This toothed pulley drives the middle one of three concentric tubes in a robot's arm: 18 N m at peak, 3,000 rpm, 1,000 a year.

Datum: the rear face of the tube's ball bearing; everything counts rearwards. The tube is 30 across and ends at 28, with a key 8 wide and 20 long centred at 12, and a circlip at 24. The bearing's inner ring is 40 across. A bore circlip, 48 inside, covers 0 to 2. Another pulley turns round this one, at its own speed, with a 56 bore that ends at 50.5. The belt is HTD 8M, 20 wide, 70 teeth, with its middle at 64; it runs 1:1 on 160 centres, and the motor's pulley has a rim at the belt's rear edge. Inside, a motor coupling 40 across turns from 29 to 82. The arm's wall is at 78.

Seventy belt teeth on 160 mm centres at 1:1 leave 560 − 320 = 240 mm of wrap, so the pulley has 30 teeth and is 75 mm across.

The teeth can't sit over the tube, because the other pulley is in the way. So the hub reaches back: 38 mm across for the first 4 mm, to pass the circlip and touch only the bearing's inner ring, then 50 mm, which clears the surrounding bore by 3 mm.

The 30 mm bore is 24 mm long and ends at the tube's circlip. Behind that it opens to 43 mm, so the coupling turns inside the toothed part with 1.5 mm to spare.

One rim, 81 mm across, guides the belt's front edge; the other pulley guides the rear. The teeth are 21 mm wide for a 20 mm belt.

It is C45, turned, with milled teeth, a broached keyway and a ground bore. At 18 N m the key's flank sees about 53 MPa.

The model, in CadQuery:

```python
"""A5 shaft pulley. z runs rearwards from the elbow's axis; the brief's datum, the bearing's rear face, is at z = 128."""

import math
import cadquery as cq


def polar(r, angle, at=(0, 0)):
    return at[0] + r * math.cos(math.radians(angle)), at[1] + r * math.sin(math.radians(angle))


def swung(points, angle):
    """Points turned about the origin."""
    return [polar(v, angle + 90, polar(u, angle)) for u, v in points]


CHAMFER = 0.5
KEY_W, KEY_RISE = 8, 2  # rise: the depth of the hub's keyway; the low DIN 6885-3 for tubes
MOTOR_HUB_D = 40
TEETH, BELT_WIDTH, RIM_D = 30, 20, 81
BELT_PITCH = 8
CORD_DEPTH = 0.7
GROOVE_D = 5.4
GROOVE_DEPTH = 3.4
GROOVE_FLARE, GROOVE_TIP = 11, 0.9
RIM_T = 1.5
ARM_BELT_X = -192
MIDDLE_TUBE_D = 30
A5_HUB = (128, 152)  # rearward from the elbow

PULLEY_D = round(BELT_PITCH * TEETH / math.pi - 2 * CORD_DEPTH, 1)
start, seat_end = A5_HUB
low, high = -ARM_BELT_X - BELT_WIDTH / 2 - 0.5, -ARM_BELT_X + BELT_WIDTH / 2 + 0.5

# The turned piece, with its outer corners broken
collar_r, hub_r, rim_r, pulley_r = 38 / 2, 50 / 2, RIM_D / 2, PULLEY_D / 2
bore_r, relief_r = MIDDLE_TUBE_D / 2, (MOTOR_HUB_D + 3) / 2
outside = [
    (collar_r - CHAMFER, start),
    (collar_r, start + CHAMFER),
    (collar_r, start + 4),
    (hub_r - CHAMFER, start + 4),
    (hub_r, start + 4 + CHAMFER),
    (hub_r, low - RIM_T),
    (rim_r, low - RIM_T),
    (rim_r, low),
    (pulley_r, low),
    (pulley_r, high - CHAMFER),
    (pulley_r - CHAMFER, high),
]
inside = [
    (bore_r + CHAMFER, start),
    (bore_r, start + CHAMFER),
    (bore_r, seat_end - CHAMFER),
    (bore_r + CHAMFER, seat_end),
    (relief_r, seat_end),
    (relief_r, high - CHAMFER),
    (relief_r + CHAMFER, high),
]
body = cq.Workplane("XZ").polyline(outside + inside[::-1]).close().revolve(360, (0, 0, 0), (0, 1, 0))

# One groove: a round root between two flared flanks
root = pulley_r - GROOVE_DEPTH
foot = (root, GROOVE_D / 2 * math.tan(math.radians(45 - GROOVE_FLARE / 2)))
tip = polar(GROOVE_DEPTH - 0.1, GROOVE_FLARE, foot)
flank = polar(GROOVE_D / 2, 90 + GROOVE_FLARE, (root + GROOVE_D / 2, 0))
groove = [(tip[0], -tip[1]), (flank[0], -flank[1]), (root, 0), flank, tip]

outline = cq.Workplane("XY", origin=(0, 0, low)).moveTo(*swung([tip], -360 / TEETH)[0])
for k in range(TEETH):
    tip_0, flank_0, bottom, flank_1, tip_1 = swung(groove, 360 * k / TEETH)
    outline = outline.lineTo(*tip_0).lineTo(*flank_0).threePointArc(bottom, flank_1).lineTo(*tip_1)
teeth = (
    outline.close()
    .extrude(high - low)
    .edges("|Z")
    .filter(lambda e: math.hypot(e.Center().x, e.Center().y) > pulley_r - 0.5)
    .fillet(GROOVE_TIP)
)

# All of the round blank outside the teeth is cut away
waste = cq.Workplane("XY", origin=(0, 0, low)).circle(rim_r).extrude(high - low).cut(teeth)

# Keyway, broached along z, on the +x side
reach = bore_r + KEY_RISE
keyway = (
    cq.Workplane("XY", origin=(0, 0, start))
    .center(reach / 2, 0)
    .rect(reach, KEY_W)
    .extrude(seat_end + 1 - start)
)

result = body.cut(waste).cut(keyway)
```
